A small camera head tilts under a quadcopter's nose, from level to straight down. This part closes it from behind. All sizes are from the tilt axis and the head's middle.

- The front half meets it in the plane of the axis, with an outline 24.4 mm wide and 18.9 high.
- That half has 1.26 mm holes 7.2 mm right, 7.7 mm up and down, and pilots for 1.4 x 5 mm screws 4.5 mm left, 3.1 mm up and down, each 5.5 mm deep with a 0.3 mm lead-in.
- It shares a 5 mm trunnion on the right, stepped to 4.2 mm from 13.85 to 15.7 mm out, and a 3.0 mm square peg on the left.
- A fixed wall stands 11 mm behind the axis.
- Fixed cheeks stand 12.8 mm out on both sides, and the trunnion turns in a 5.08 mm seat in the right one. On each side a 7 mm collar, shared by both halves, ends 12.6 mm out.
- The camera's lead folds behind its board and leaves through the trunnion.
- 100,000 a year; the front must show no screws.

The wall behind decides the shape. A box 8.7 mm deep at full height would have corners nearly 13 mm from the axis and would strike the wall as the head tilts. From 3.6 mm behind the axis, the sides therefore slope in by about 3.3 mm. The farthest edge then swings at 10.6 mm and clears the wall by 0.4 mm.

- It is an ABS moulding with 1 mm side walls, hollow for the lead.
- It carries the other halves of the collars, trunnion and square seat, with a 2.2 mm bore for the lead.
- Two pins, 1.2 mm thick and 1.4 mm long, stand on the trunnion's side. They line up its two halves, which must run as one journal.
- The screws enter from behind through deep wells and bear on 1 mm of material at the joint, so about 4 mm of each screw enters the front half. The point takes 1.1 mm of that and the pilot's lead-in 0.3 mm, and about 2.6 mm of full thread holds, 1.9 times the screw's diameter.

The part in CadQuery (millimetres):

```python
"""Camera back, from the tilt axis and the head's middle: +x is the craft's left, +y its rear, +z up."""

import math
import cadquery as cq

THIN = 1.0
DRAFT = 1.0
DOWEL = 1.2
DOWEL_H = 1.4
SMALL_CLEAR = 1.6
SMALL_SINK = 3.1
HEAD = [(11.9, 9, 3), (0, 9.6, 110), (-11.9, 9, 3), (-12.3, 0, 90), (-11.9, -9, 3), (0, -9.6, 110), (11.9, -9, 3), (12.3, 0, 90)]
BACK = 8.7
TRUNNION_D, TRUNNION_BORE, PEG, PEG_END, COLLAR_X = 5, 2.2, 3, 10.2, 12.6
HEAD_SCREWS, HEAD_DOWELS = [(4.5, 3.1), (4.5, -3.1)], [(-7.2, 7.7), (-7.2, -7.7)]
ARBOR_D, ARBOR_X = 4.2, (-15.7, -13.85)  # the hollow trunnion's end carries a spring that turns the head toward level
CHEEK_OUT = 18.2


def lean(height, degrees=DRAFT):
    return abs(height) * math.tan(math.radians(degrees))


def inset_corners(corners, inset):
    """The corners (x, z, radius) of an outline after every side has moved in by inset."""
    points = [cq.Vector(x, z) for x, z, _ in corners]
    moved = []
    for k, (point, corner) in enumerate(zip(points, corners)):
        u = (point - points[k - 1]).normalized()
        v = (points[(k + 1) % len(points)] - point).normalized()
        point = point + cq.Vector(-u.y - v.y, u.x + v.x) * (inset / (1 + u.dot(v)))
        moved.append((point.x, point.y, max(corner[2] - inset, 0.4)))
    return moved


def outline(corners, y, inset=0.0):
    """A closed wire of lines and corner arcs, upright at y."""
    corners = inset_corners(corners, inset)
    points, bends = [cq.Vector(x, z) for x, z, _ in corners], []
    for k, (point, corner) in enumerate(zip(points, corners)):
        u = (points[k - 1] - point).normalized()
        v = (points[(k + 1) % len(points)] - point).normalized()
        half, r = math.acos(u.dot(v)) / 2, corner[2]
        bends.append((point + u * (r / math.tan(half)), point + (u + v).normalized() * (r / math.sin(half) - r), point + v * (r / math.tan(half))))
    start, middle, end = bends[0]
    wire = cq.Workplane("XZ", origin=(0, y, 0)).moveTo(start.x, start.y).threePointArc(middle, end)
    for start, middle, end in bends[1:]:
        wire = wire.lineTo(start.x, start.y).threePointArc(middle, end)
    return wire.close().val()


def turned(profile, x, z):
    """A profile of (radius, y) turned about the line along y through x, z."""
    return cq.Workplane("XY", origin=(x, 0, z)).polyline(profile).close().revolve(360, (0, 0), (0, 1))


def peg(x, z, d, root, tip, degrees=0.6):
    """A boss, or the pin that cores a hole: d at its tip, thicker at its root."""
    return turned([(0, root), (d / 2 + lean(tip - root, degrees), root), (d / 2, tip), (0, tip)], x, z)


def dowel(x, z):
    """A locating pin with its lead-in."""
    r = DOWEL / 2
    return turned([(0, 0.2), (r, 0.2), (r, 0.3 - DOWEL_H), (r - 0.2, -DOWEL_H), (0, -DOWEL_H)], x, z)


def axle(d, start, end):
    """A cylinder on the tilt axis."""
    return cq.Workplane("YZ", origin=(start, 0, 0)).circle(d / 2).extrude(end - start)


def head_back(inset=0.0):
    corners = [(x, z, r + 1.4) for x, z, r in HEAD]
    levels = [(-inset, inset), (3.6 - inset / 3, inset + lean(3.6, 2)), (BACK - inset * 1.2, 3.4 + inset * 0.7)]
    return cq.Workplane(obj=cq.Solid.makeLoft([outline(corners, y, i) for y, i in levels], True))


def head_hubs():
    """Behind the head's seam: both collars and the hollow trunnion."""
    hubs = (
        axle(7, 11.5, COLLAR_X)
        .union(axle(7, -COLLAR_X, -11.5))
        .union(axle(TRUNNION_D, ARBOR_X[1], -COLLAR_X))
        .union(axle(ARBOR_D, *ARBOR_X))
    )
    return hubs.intersect(cq.Workplane("XY").box(40, 5, 10, centered=(True, False, True)))


def head_pillar():
    """The pillar round the square peg."""
    width, grow = 12 - PEG_END, 2 * lean(BACK)
    return (
        cq.Workplane("XZ", origin=(PEG_END + width / 2, 0, 0))
        .rect(width, 5)
        .workplane(offset=-BACK)
        .rect(width + grow, 5 + grow)
        .loft(ruled=True)
    )


back = head_back().cut(head_back(THIN))
back = back.union(head_pillar().intersect(head_back(THIN / 2))).union(head_hubs())
back = back.cut(cq.Workplane("YZ", origin=(8, 0, 0)).rect(PEG + 0.04, PEG + 0.04).extrude(COLLAR_X + 1 - 8))
back = back.cut(axle(TRUNNION_BORE, -CHEEK_OUT, -9.5))

# Dowels beside the split trunnion, and screw wells
for x, z in HEAD_DOWELS:
    back = back.union(peg(x, z, DOWEL + 1.9, BACK - 0.5, 0).intersect(head_back(THIN / 2)))
    back = back.union(dowel(x, z))
for x, z in HEAD_SCREWS:
    back = back.union(peg(x, z, SMALL_SINK + 1.9, BACK - 0.5, 0).intersect(head_back(THIN / 2)))
for x, z in HEAD_SCREWS:
    back = back.cut(peg(x, z, SMALL_SINK, BACK + 1, THIN))
back = back.cut(cq.Workplane("XZ", origin=(0, -1, 0)).pushPoints(HEAD_SCREWS).circle(SMALL_CLEAR / 2).extrude(-3))

result = back
```
